- Sliding barrier that covers six 1140 V contacts (8 kV impulse) once a draw-out breaker has been withdrawn.
- It slides on the front of a fixed insulating mask. Datum: the mask's centreline (x) and the cradle's underside (z).
- Mask windows: 46 x 14 mm, at x −95, 0 and 95, z 138 and 250. 
- Travel: 32 mm. Raised, all windows are open; lowered, each must be overlapped by at least 14 mm.
- Guides: four 7 mm shoulders at x ±152, z 138 and 262. Their heads leave 4.7 mm over the mask. They must also end the travel.
- Mask screws: 9.5 mm heads at x ±152, z 88 and 310.
- Two lifting ramps are held by M4 screws at x ±145, z 222 and 244 (raised). Their nuts, behind the shutter, run in two 10 mm wide slots in the mask, at x ±145, z 185 to 249.
- Springs pull down with 7 N lowered, 33 N raised.
- Cradle sides: 344 mm apart.
- 300 a year.

One sheet has to insulate, slide and stop itself. I rout it from 4 mm GPO-3, a glass-polyester laminate that resists tracking. Every feature is a cut through a flat sheet, so it needs no mould at 300 a year.

Six windows match the mask's when the shutter is raised. Lowered by 32 mm, a 14 mm high window leaves 32 − 14 = 18 mm of solid sheet between its edge and the mask's opening, against the 14 mm asked for.

The four guide slots are 7.2 mm wide and 39.2 mm long, which is the travel plus one slot width. Their ends therefore stop the shutter both ways. At 4 mm thick it has 0.7 mm of play under the guides' heads.

The sheet is 330 x 191 mm, which leaves 7 mm to each cradle side. Its corners are notched to clear the mask's screw heads, the upper pair when raised and the lower when down.

The model, in CadQuery:

```python
"""Shutter, drawn flat in its raised place: x from the mask's centreline, y up from the cradle's underside, z = 0 on the mask."""

import math
import cadquery as cq

POLE_PITCH = 95
POLES = (-POLE_PITCH, 0, POLE_PITCH)
BAR_W = 40
BAR_T = 10
TERMINAL_Z = (250, 138)
LOWER_Z = TERMINAL_Z[1]
SHUTTER_T = 4
SHUTTER_Z = (116, 307)
SHUTTER_DROP = 32
BLADE_WINDOW = (BAR_W + 6, BAR_T + 4)
MASK_POSTS = [(x, z) for x in (-152, 152) for z in (88, 310)]
SHUTTER_GUIDES, SHUTTER_SCREW_X, SHUTTER_SCREW_Z = [(x, z) for x in (-152, 152) for z in (138, 262)], 145, (222, 244)


def windows(points, w, h, r):
    return cq.Workplane("XY").pushPoints(points).rect(w, h).extrude(SHUTTER_T).edges("|Z").fillet(r)


STABS = [(x, z) for x in POLES for z in TERMINAL_Z]

shutter = (
    cq.Workplane("XY")
    .center(0, sum(SHUTTER_Z) / 2)
    .rect(330, SHUTTER_Z[1] - SHUTTER_Z[0])
    .extrude(SHUTTER_T)
    .cut(windows([(math.copysign(165, x), z + SHUTTER_DROP * (z < LOWER_Z)) for x, z in MASK_POSTS], 42, 14, 3))  # round the mask's screws
    .cut(windows(STABS, *BLADE_WINDOW, 2))
)

guide_slots = (
    cq.Workplane("XY")
    .pushPoints([(x, z + SHUTTER_DROP / 2) for x, z in SHUTTER_GUIDES])
    .slot2D(SHUTTER_DROP + 7.2, 7.2, 90)
    .extrude(SHUTTER_T)
)
screw_holes = (
    cq.Workplane("XY")
    .pushPoints([(s * SHUTTER_SCREW_X, z) for s in (-1, 1) for z in SHUTTER_SCREW_Z])
    .circle(4.5 / 2)
    .extrude(SHUTTER_T)
)

result = shutter.cut(guide_slots).cut(screw_holes)
```
